We need the cover that closes the back of a robot joint over its electronics. The arm is hired out, so expect knocks and frequent opening.

Measure from the joint's axis, z = 0 at the tops of three M3 posts. These stand on a 105 mm circle at 60°, 180° and 300° from the side port.

- The housing is 126 mm across. Seen from the side its rim is an arc: z = -36 opposite the port, -22 at the axis, +14 over the port. A gasket, 1.5 mm thick when fitted, lies on it.
- M3 × 8 cap screws, heads 5.5 mm across, go into the posts.
- A soft ring, 96 to 114 mm across and 1 mm thick, hides the screws and lies flush. Three pegs under it, 3.5 mm long and 6.8 mm across their beads, hold it in the screws' wells. Its plane crosses the axis at z = 18 and rises 6° toward the port; the ring falls outward at 15°. A fingernail must be able to lift it.
- The circuit board, 104 mm across, lies from z = 4.5 to 6.1, with notches of 6 mm radius round the posts' axes. The harness on it reaches z = 14 near the axis, on the port's side.

IP54. 1,800 a year.

At 1,800 a year a mould pays, and ABS takes knocks and gives a clean visible face. The skin is a drum with 1° of draft and a 2.5 mm wall, cut along the housing's arc 1.5 mm higher to leave room for the gasket. Its upper edge is rounded by 4 mm.

The crown tilts 6° with the ring. Level, its edge would come down to the housing's rim over the port. The ring lies in a groove 1 mm deep. The ceiling is lowered beneath it, so 2.2 mm of wall remains.

Three bosses, 9.6 mm across at the foot, run down through the board's notches to the posts. Each has a 2.8 mm floor, so that an M3 × 8 screw enters its post by 5.2 mm and the floor takes the clamping load. The 6.2 mm wells above clear the heads and widen upward for draft. At the beads of the ring's pegs they are 6.3 to 6.5 mm across, so the soft pegs grip.

A dimple 1.7 mm deep beside the well at 180° lets a nail under the ring.

The model, in FreeCAD:

```python
"""Large cap. Here z = 0 is the housing's mouth; the tops of the posts, the brief's z = 0, lie at z = 115."""

import math
import FreeCAD as App
import Part
from FreeCAD import Vector

CLEAR = {2: 2.4, 2.5: 2.9, 3: 3.4, 4: 4.5, 8: 8.5}  # clearance holes
CAP_WALL = 2.5
CAP_DRAFT = 1
CAP_TILT = 6  # the crown rises toward the port
CAP_SLOPE = 15  # of the crown, from the ring outward
CAP_EDGE = 4
RING_T = 1  # the ring covers the cap's screws
RING_FLARE = 10  # of the ring's flanks
BOSS_R, BOSS_WELL_R, BOSS_FLOOR = 4.8, 3.1, 2.8  # screw bosses of the cap
PRY_R, PRY_DEEP, PRY_ANGLE = 6, 1.7, 168  # a dimple beside a peg lets a nail under the ring's edge
GASKET = 1.5
POST_ANGLES = (60, 180, 300)


class Joint:
    """Each pair gives the large joint's size, then the small one's. z runs from the housing's mouth to the cap, x through the port."""

    def __init__(s, k):
        # Housing and cap
        s.barrel_r = (63, 47)[k]
        s.rim = ((79, 93, 129), (58, 72, 103))[k]  # the rim's arc: opposite the port, at the axis, over the port
        s.top = (133, 112)[k]  # middle of the cap's crown
        s.ring_in, s.ring_out = ((48, 57), (32.5, 41))[k]
        s.post_z = (55, 45)[k]  # back of the housing's seat ring
        s.post_r, s.post = ((52.5, 60), (37, 50))[k]  # the cap's posts


LARGE = Joint(0)
X, Y, Z = Vector(1, 0, 0), Vector(0, 1, 0), Vector(0, 0, 1)


def turned(corners):
    """The half section with the corners (r, z), revolved about the z axis."""
    points = [Vector(r, 0, z) for r, z in corners]
    face = Part.Face(Part.makePolygon(points + points[:1]))
    return face.revolve(Vector(0, 0, 0), Z, 360)


def move(x, y, z):
    return App.Placement(Vector(x, y, z), App.Rotation())


def turn(axis, angle):
    return App.Placement(Vector(0, 0, 0), App.Rotation(axis, angle))


def placed(shape, place):
    return shape.transformed(place.toMatrix())


def circle(radius, angles, z=0):
    """Places on a bolt circle."""
    return [turn(Z, angle) * move(radius, 0, z) for angle in angles]


def rim_arc(s):
    return Part.Circle(Vector(-s.barrel_r, 0, s.rim[0]), Vector(0, 0, s.rim[1]), Vector(s.barrel_r, 0, s.rim[2]))


def over_rim(s, lift=0):
    """All that lies above the housing's rim, raised by lift."""
    arc = rim_arc(s)
    return Part.makeCylinder(arc.Radius, 6 * s.barrel_r, arc.Center + Vector(0, -3 * s.barrel_r, lift), Y)


def crown(s):
    return move(0, 0, s.top) * turn(Y, -CAP_TILT)


def crown_z(s, r):
    return -(r - s.ring_in) * math.tan(math.radians(CAP_SLOPE))


def cap_r(s, z):
    return s.barrel_r - (z - s.rim[0]) * math.tan(math.radians(CAP_DRAFT))


def dome(s, wall, ceiling, edge):
    """A drafted drum, wall inside the cap's skin, under the tilted crown with the half section ceiling."""
    low, high = s.rim[0] - 5, s.top + 15
    drum = turned([(0, low), (cap_r(s, low) - wall, low), (cap_r(s, high) - wall, high), (0, high)])
    under = turned([*ceiling, (ceiling[-1][0], -s.top), (0, -s.top)])
    solid = drum.common(placed(under, crown(s))).removeSplitter().Solids[0]
    # The crown meets the drum in the only edge that is neither straight nor round
    edges = [e for e in solid.Edges if isinstance(e.Curve, (Part.BSplineCurve, Part.Ellipse)) and e.Length > 20]
    return solid.makeFillet(edge, edges)


def ring_section(s, proud=0):
    flare = RING_T * math.tan(math.radians(RING_FLARE))
    inner, outer = s.ring_in, s.ring_out
    return [(inner - proud * flare, proud * RING_T), (outer + proud * flare, crown_z(s, outer) + proud * RING_T),
            (outer - flare, crown_z(s, outer - flare) - RING_T), (inner + flare, crown_z(s, inner + flare) - RING_T)]


def cap_skin(s):
    far = s.barrel_r + 15
    skin = dome(s, 0, [(0, 0), (s.ring_in, 0), (far, crown_z(s, far))], CAP_EDGE)
    skin = skin.cut(placed(turned(ring_section(s, proud=1)), crown(s)))
    pry = crown(s) * circle(s.ring_out, [PRY_ANGLE], crown_z(s, s.ring_out))[0] * turn(Y, CAP_SLOPE) * move(0, 0, PRY_R - PRY_DEEP)
    skin = skin.cut(placed(Part.makeSphere(PRY_R), pry * turn(X, 90)))
    well = BOSS_WELL_R + 40 * math.tan(math.radians(CAP_DRAFT / 1.5))
    for place in circle(s.post_r, POST_ANGLES, s.post_z + s.post + BOSS_FLOOR):
        skin = skin.cut(placed(Part.makeCone(BOSS_WELL_R, well, 40), place))
    return skin


def cap_room(s):
    far, under = s.barrel_r + 15, CAP_WALL + RING_T - 0.3
    room = dome(s, CAP_WALL, [(0, -CAP_WALL), (s.ring_in - 5, -CAP_WALL), (s.ring_in - 1, crown_z(s, s.ring_in - 1) - under), (far, crown_z(s, far) - under)], 1)
    root = BOSS_R + 40 * math.tan(math.radians(CAP_DRAFT / 1.5))
    for place in circle(s.post_r, POST_ANGLES, s.post_z + s.post):
        room = room.cut(placed(Part.makeCone(BOSS_R, root, 40), place))
        room = room.fuse(placed(Part.makeCylinder(CLEAR[3] / 2, BOSS_FLOOR), place))
    return room.removeSplitter()


s = LARGE

part = cap_skin(s).cut(cap_room(s))
part = part.common(over_rim(s, GASKET))

result = part.removeSplitter()
Part.show(result)
```
